Under the robot's floor plate two leg servos hang tail to tail. One of these parts lies on each long flank of the pair and hangs both servos from the plate. There are three pairs in a robot: 18 parts a year.

Datum: the plate's underside, midway between the servos, in their common middle plane. The flanks lie 16.75 mm from that plane. Each has M2.5 threads at ±19 and ±51 mm, 33.1 and 57.1 mm below the plate. M4 screws come down through the plate at ±28 mm, 33 mm from the middle plane.

The legs turn ±70° about upright axes at ±55 mm. Above the servos, whose tops are 23.1 mm down, they sweep everything beyond ±38 mm. Lower down, stay within 24 mm of each axis on its outer side. Keep above 72 mm. Each leg brings 66 N upward and a tilting moment of 20 N m, shared by the two parts.

With both feet down the legs tilt their servos in opposite directions, so the load runs mainly from servo to servo, in the plane of the flank. A flat sheet on edge is stiff that way. I use 3 mm 5052-H32, laser cut and bent once with a 4 mm inner radius, which this soft alloy takes.

The lower part is 112 × 42 mm and reaches 1 mm past each swing axis, so it covers all eight servo screws and stays inside the legs' sweep. Its top lies 1 mm below the servos' upper faces. Above that the sheet narrows to a 72 mm neck between the turning arms, then bends into a flange under the plate. The flange has two holes for M4 clinch nuts.

Three windows, 24 mm high, save mass. At the outer ones the section modulus is still 3 × (42³ − 24³) / (12 × 21) = 717 mm³, so half a leg's moment, 10 N m, gives 14 MPa.

CAD program (build123d, mm):

```python
"""Hip cradle. z = 0 is the floor plate's top, 1.5 above the brief's datum, its underside."""

from functools import cache
from build123d import *

HIP_X = 55
SERVO_W = 33.5
SERVO_H = 44
HORN_FACE = SERVO_H / 2 + 2.6
FLANK_X, FLANK_Z = (4, 36), 12  # M2.5 in both flanks
CLEAR = {2.5: 2.9, 3: 3.4, 4: 4.5}
CLINCH = {3: (4.2, 6.3, 1.5), 4: (5.4, 7.9, 2)}  # shank, body, height
HORN_JOURNAL_H = 6
DRIVE_FACE = HORN_FACE + HORN_JOURNAL_H
CRADLE_T, CRADLE_R, CRADLE_NECK, CRADLE_FLANGE = 3, 4, 36, 42
CRADLE_H, CRADLE_REACH = SERVO_H - 2, HIP_X + 1
CRADLE_BOLT = (28, 33)
CRADLE_WINDOWS, CRADLE_WINDOW_H = {0: 22, 40: 18, -40: 18}, 24  # place and width
ARM_TOP = -13
ARM_T = 3
SWING_Z = ARM_TOP - ARM_T - DRIVE_FACE  # middle of the swing servo
FLOOR_T = 1.5
CUT = Mode.SUBTRACT


def grid(dx, dy):
    return [(i * dx / 2, j * dy / 2) for i in (1, -1) for j in (1, -1)]


def outline(*points, radius=0):
    """A polygon, its corners rounded."""
    if sum(a[0] * b[1] - b[0] * a[1] for a, b in zip(points, points[1:] + points[:1])) < 0:
        points = points[::-1]
    with BuildSketch() as shape:
        Polygon(*points, align=None)
        if radius:
            fillet(shape.vertices(), radius)
    return shape.sketch


CRADLE_SCREWS = [(x, SWING_Z + z) for u in FLANK_X for x, z in grid(2 * (HIP_X - u), 2 * FLANK_Z)]


def channel_section(t, r, height, bottom, top):
    """A bent sheet seen along its bends: the web's back at x = 0, flanges of these lengths toward +x, inner radius r."""
    with BuildSketch() as section:
        with Locations((height, height / 2)):
            RectangleRounded(2 * height, height, r + t)
            RectangleRounded(2 * height - 2 * t, height - 2 * t, r, mode=CUT)
        add(outline((0, 0), (bottom, 0), (bottom, height / 2), (top, height / 2), (top, height), (0, height)), mode=Mode.INTERSECT)
    return section.sketch


@cache
def make_hip_cradle():
    """Lies on the flanks of two swing servos and hangs them from the floor plate."""
    flank = SERVO_W / 2
    with BuildPart() as cradle:
        with BuildSketch(Plane.YZ):
            with Locations((flank, SWING_Z)):
                add(channel_section(CRADLE_T, CRADLE_R, -FLOOR_T - SWING_Z, CRADLE_T, CRADLE_FLANGE - flank))
        extrude(amount=CRADLE_NECK, both=True)
        with BuildSketch(Plane.XZ.offset(-flank)):
            with Locations((0, SWING_Z)):
                RectangleRounded(2 * CRADLE_REACH, CRADLE_H, 4)
        extrude(amount=-CRADLE_T)
        with BuildSketch(Plane.XZ.offset(-flank)):
            for x, width in CRADLE_WINDOWS.items():
                with Locations((x, SWING_Z)):
                    RectangleRounded(width, CRADLE_WINDOW_H, 5)
            with Locations(*CRADLE_SCREWS):
                Circle(CLEAR[2.5] / 2)
        extrude(amount=-CRADLE_T, mode=CUT)
        with Locations(*[(s * CRADLE_BOLT[0], CRADLE_BOLT[1], -FLOOR_T) for s in (1, -1)]):
            Hole(CLINCH[4][0] / 2, CRADLE_T)
    return cradle.part


result = make_hip_cradle()
```
